A camera drone's satellite receiver and compass ride in a small round housing above the roof. This part is the housing's lower half. Datum: housing axis, heights from the ground, mm.
- Roof pylon: flat face 20 across at 171.5. Screws of 2.2 mm come up through it at (±5.5, 0) and reach 176.6. It also has a 2.3 mm hole at (5.5, 5.5), a 7.8 mm lead hole at (0, -4.2), and a 4 mm moulding stub standing at (0, 4).
- Receiver: 26 square on a thin shield, underside at 179.5, with the (+, +) corner cut off by 4. The compass must not be fitted the wrong way round, and nor must the housing.
- Cap: meets this part at 182, 48 across; its ring, 44.9 across, reaches 1.2 down inside.
- Outdoor use, dry weather.
- 30,000 a year.

Two things must be foolproof here: how the receiver sits in the dish, and how the dish sits on the roof.

For the first, eight ribs 1 mm thick have steps at 179.5 that carry the receiver, and fences 2.5 mm high round it with 0.1 mm of play. A ninth rib stands in the cut corner's place, so a full corner can't go there. For the second, a 2 mm peg under the floor enters the pylon's odd hole.

The dish is moulded in ABS, which doesn't screen the receiver. Its wall, 1.4 mm thick at floor and rim and 1.2 to 1.7 mm between them, flares from the 20 mm pylon to the 48 mm rim, and it parts at that rim without slides. Two 4.6 mm bosses take the screws. Their pilots end blind at 177.5, so the tips stay 0.9 mm short of the end and never touch the shield. A 5.5 mm hole clears the moulding stub, and a 7.8 mm one passes the lead.

CAD program (build123d, mm):

```python
"""GPS dish."""

import math
from build123d import *

WALL = 1.4
DRAFT = 1
RIB = 1.0
PILOT_D = 1.75
BOSS_D = 4.6
SPRUE_ROOM_D = 5.5
GPS_D = 48
PLINTH_D = 20
PLINTH_TOP = 171.5
GPS_RIM = 182
GPS_SCREW_X, GPS_LEAD_Y, GPS_LEAD_D, GPS_SEAT, GPS_BOARD = 5.5, -4.2, 7.8, 179.5, 26
GPS_KEY, GPS_RIBS, GPS_FENCE, GPS_PEG, GPS_PEG_D, GPS_SPRUE_Y = 4, 7, 2.5, (5.5, 5.5), 2, 4
ON_FLOOR = (Align.CENTER, Align.CENTER, Align.MIN)


def post(at, d, z0, z1, draft=DRAFT / 2):
    """A drafted round boss or core pin that is d across at its free end z1."""
    root = d / 2 + abs(z1 - z0) * math.tan(math.radians(draft))
    plane = Plane((*at, z0), z_dir=(0, 0, z1 - z0))
    return Solid.make_cone(root, d / 2, abs(z1 - z0), plane) if draft else Solid.make_cylinder(d / 2, abs(z1 - z0), plane)


def block(x0, x1, y0, y1, z0, z1, draft=DRAFT / 2):
    """A drafted rib or pad that has the given outline at its free end z1."""
    (x0, x1), (y0, y1), grow = sorted((x0, x1)), sorted((y0, y1)), abs(z1 - z0) * math.tan(math.radians(draft))
    low, high = sorted(((z0, grow), (z1, 0)))
    corners = [[Vector(x, y, z) for x, y in ((x0 - g, y0 - g), (x1 + g, y0 - g), (x1 + g, y1 + g), (x0 - g, y1 + g))] for z, g in (low, high)]
    sides = [[corners[0][k - 1], corners[0][k], corners[1][k], corners[1][k - 1]] for k in range(4)]
    return Solid(Shell([Face(Wire.make_polygon(p)) for p in (corners[0][::-1], corners[1], *sides)]))


def dish(wall=0.0):
    with BuildPart() as part:
        with BuildSketch(Plane.XZ):
            rim = GPS_D / 2 - wall
            Polygon((0, PLINTH_TOP + wall), (PLINTH_D / 2 - wall / 4, PLINTH_TOP + wall), (rim - 0.4 + wall / 4, GPS_RIM - 3.8 + wall), (rim, GPS_RIM), (0, GPS_RIM), align=None)
        revolve(axis=Axis.Z)
    return part.part


def dish_pilots():
    return [post((x, 0), PILOT_D, PLINTH_TOP - 1, GPS_SEAT - 2, 0) for x in (GPS_SCREW_X, -GPS_SCREW_X)]


def gps_outline():
    """The receiver's square, whose one cut corner keys it."""
    with BuildSketch() as outline:
        Rectangle(GPS_BOARD, GPS_BOARD)
        chamfer(outline.vertices().sort_by(Axis((0, 0, 0), (1, 1, 0)))[-1], GPS_KEY)
    return outline.sketch


def gps_nest():
    """Eight stepped ribs carry the receiver and clock its compass; a ninth stands in its cut corner"""
    with BuildPart() as part:
        ribs = [Rot(0, 0, a) * block(GPS_BOARD / 2 - 4, GPS_BOARD / 2 + 2, y - RIB / 2, y + RIB / 2, PLINTH_TOP, GPS_SEAT + GPS_FENCE) for a in range(0, 360, 90) for y in (GPS_RIBS, -GPS_RIBS)]
        add([*ribs, Rot(0, 0, 45) * block(GPS_BOARD / 2, GPS_BOARD / 2 + 5, -RIB / 2, RIB / 2, PLINTH_TOP, GPS_SEAT + GPS_FENCE)])
        add(dish(WALL / 2), mode=Mode.INTERSECT)
        with BuildSketch(Plane.XY.offset(GPS_SEAT)):
            add(gps_outline())
            offset(amount=0.1, kind=Kind.INTERSECTION)
        extrude(amount=GPS_FENCE + 1, taper=-DRAFT, mode=Mode.SUBTRACT)
    return part.part.solids()


with BuildPart() as part:
    add(dish())
    add(dish(WALL), mode=Mode.SUBTRACT)
    add(gps_nest())
    # Two bosses take screws from inside the roof, and a peg turns the dish the right way
    add([*(post((x, 0), BOSS_D, PLINTH_TOP + 1, GPS_SEAT - 1) for x in (GPS_SCREW_X, -GPS_SCREW_X)), post(GPS_PEG, GPS_PEG_D, PLINTH_TOP + 0.5, PLINTH_TOP - WALL, 2)])
    add(dish_pilots(), mode=Mode.SUBTRACT)
    with Locations((0, GPS_LEAD_Y, GPS_RIM)):
        Hole(GPS_LEAD_D / 2)
    with Locations((0, GPS_SPRUE_Y, PLINTH_TOP)):
        Cylinder(SPRUE_ROOM_D / 2, WALL, align=ON_FLOOR, mode=Mode.SUBTRACT)

result = part.part
```
